Hang a lidar under a robot's deck so that only its head looks out above. Take the datum at the centre of the deck's 62 mm square window, on the underside. The lidar is 60 × 60 mm, weighs 230 g, and its base must sit level, 42 mm below the datum; it is held from below by four M4 screws on a 40 mm square. Its two leads leave through the rear face. The deck has M4 threads at x ±53, y ±18, and the screws come up from below. It works indoors, in damp air, and we build 300 robots a year.

A stirrup suits this: the lidar sits in it and passes up through the window. I bend it as a hat section from one strip of S235, laser-cut and powder-coated. The inside depth is 42 mm, so the base height comes from the bends alone, with no shims or spacers.

The legs are 70 mm apart inside. That leaves 5 mm on each side of the body, more than the 3 mm bend radius, so the lidar seats on flat metal. The legs stand left and right; front and rear are open, and the leads go straight out.

Feet of 24 mm put the screws at ±53, 15 mm outside the legs, where a driver reaches them from below. The strip is 60 mm wide, as deep as the lidar, and 3 mm thick. All eight holes are 4.5 mm, which leaves a little play to square the lidar before tightening.

CAD program (build123d, mm):

```python
"""Lidar bracket, drawn upside down: the feet meet the deck at z = 0, the datum, and the lidar's seat is at z = 42."""

from build123d import *

WALL = 3
THICK_SHEET = 3
CLEAR = {3: 3.4, 4: 4.5, 5: 5.5, 6: 6.6, 8: 8.4}
BASE_TOP = 234
DECK_T = 3
DECK_TOP = BASE_TOP - WALL
DECK_Z = DECK_TOP - DECK_T
LIDAR_BODY = (60, 50)
LIDAR_SCREWS = 40
LIDAR_Z = 186
STIRRUP_W, STIRRUP_FOOT, STIRRUP_SCREWS = 70, 24, (106, 36)


def grid(dx, dy, x=0, y=0):
    return [(x + i * dx / 2, y + j * dy / 2) for i in (1, -1) for j in (-1, 1)]


def hat(span, height, foot, t):
    """Middle line of a hat section of that clear span and height."""
    x = (span + t) / 2
    return [(-x - t / 2 - foot, t / 2), (-x, t / 2), (-x, height + t / 2), (x, height + t / 2), (x, t / 2), (x + t / 2 + foot, t / 2)]


STIRRUP_FOLD = (hat(STIRRUP_W, DECK_Z - LIDAR_Z, STIRRUP_FOOT, THICK_SHEET), THICK_SHEET, [THICK_SHEET] * 4)


def folded(path, t, radii):
    """Section of a sheet that is bent at each corner of its middle line."""
    points = [Vector(p) for p in path]
    normals = [(b - a).normalized().rotate(Axis.Z, 90) for a, b in zip(points, points[1:])]
    shifts = [n * t / 2 for n in (normals[0], *((m + n) / (1 + m.dot(n)) for m, n in zip(normals, normals[1:])), normals[-1])]
    with BuildSketch() as section:
        Polygon(*[p - s for p, s in zip(points, shifts)], *[p + s for p, s in zip(points, shifts)][::-1], align=None)
        for k, r in enumerate(radii, 1):
            inward = shifts[k] * normals[k - 1].cross(normals[k]).Z
            fillet(section.vertices().sort_by_distance(points[k] + inward)[0], r)
            fillet(section.vertices().sort_by_distance(points[k] - inward)[0], r + t)
    return section.sketch


with BuildPart() as part:
    with BuildSketch(Plane.XZ):
        add(folded(*STIRRUP_FOLD))
    extrude(amount=LIDAR_BODY[0] / 2, both=True)
    with Locations(*grid(*STIRRUP_SCREWS), *grid(LIDAR_SCREWS, LIDAR_SCREWS)):
        Hole(CLEAR[4] / 2)

result = part.part
```
